A light rod joins two pivot eyes in the arm of a desktop force-feedback device, and 100 are needed a year. The eyes' sockets face each other with their mouths 133 mm apart; each is 8 mm deep with a 9.05 mm bore, and the 5 mm next to its floor has two flats 8.4 mm apart, which are parallel in both sockets so that the pivots stay in line. Besides a push or pull of 22 N, the rod may have to bear 1.5 N m of bending at one end when a hand forces the arm out of its plane.

Bending decides here, and the rod moves with the hand, so it is a tube: drawn aluminium 6061-T6, 10 mm outside and 7 mm inside, about 15 g.

Each end is turned down to a 9 mm tenon, 8.1 mm long, and bonded with 0.025 mm of glue all round. The socket is 8 mm deep, so the tenon stops on its floor and fixes the length at 149 mm, while the tube's shoulder stays 0.1 mm off the mouth.

Two milled flats, 8.2 mm apart, turn the tenon into line with the socket. The 0.2 mm of play lets its corners clear the rounds that a cutter leaves in the socket, so a jig has to hold the eyes parallel while the glue cures. Under the flats the wall is 0.6 mm. There 1.5 N m on about 41 mm³ gives 37 MPa, well within the alloy's strength.

The model, in build123d:

```python
"""Outer rod."""

from build123d import *

UPPER_ARM = 160
ROD_D = 10
ROD_BORE = 7
TENON_D = 9
TENON_L = 8.1
SOCKET_L = 8
TENON_FLATS = 8.2
TENON_FLAT_L = 5.2
FLAT_CUTTER = 6
ROD_END_L = 13.5
LEAD_IN = 0.3


def section(points):
    """Half the section of a turned piece about z, from (diameter, z) corners."""
    with BuildSketch(Plane.XZ) as half:
        Polygon(*[(d / 2, z) for d, z in points], align=None)
    return half.sketch


def tenon(way_in, mouth):
    """The turned end of a rod, from its tip to its shoulder; the socket's mouth is at z = mouth."""
    tip = mouth - way_in * SOCKET_L
    return [(TENON_D - 2 * LEAD_IN, tip), (TENON_D, tip + way_in * LEAD_IN), (TENON_D, tip + way_in * TENON_L), (ROD_D, tip + way_in * TENON_L)]


def rod(start, end, tenons=2):
    """A tube along z, with tenons for the sockets at start and end. The tenons' flats run out with the cutter's round."""
    ends = [tenon(1, start), tenon(-1, end)][:tenons]
    outside = ends[0] + (ends[1][::-1] if tenons == 2 else [(ROD_D, end)])
    half = section([(ROD_BORE, outside[0][1]), *outside, (ROD_BORE, outside[-1][1])])
    with BuildPart() as tube:
        revolve(half, Axis.Z)
        with BuildSketch(Plane.XZ), Locations(*[(0, profile[0][1]) for profile in ends]), GridLocations(TENON_FLATS + FLAT_CUTTER, 0, 2, 1):
            SlotCenterToCenter(2 * TENON_FLAT_L, FLAT_CUTTER, rotation=90)
        extrude(amount=ROD_D, both=True, mode=Mode.SUBTRACT)
    return tube.part


OUTER_ROD = (ROD_END_L, UPPER_ARM - ROD_END_L)

result = rod(*OUTER_ROD)
```
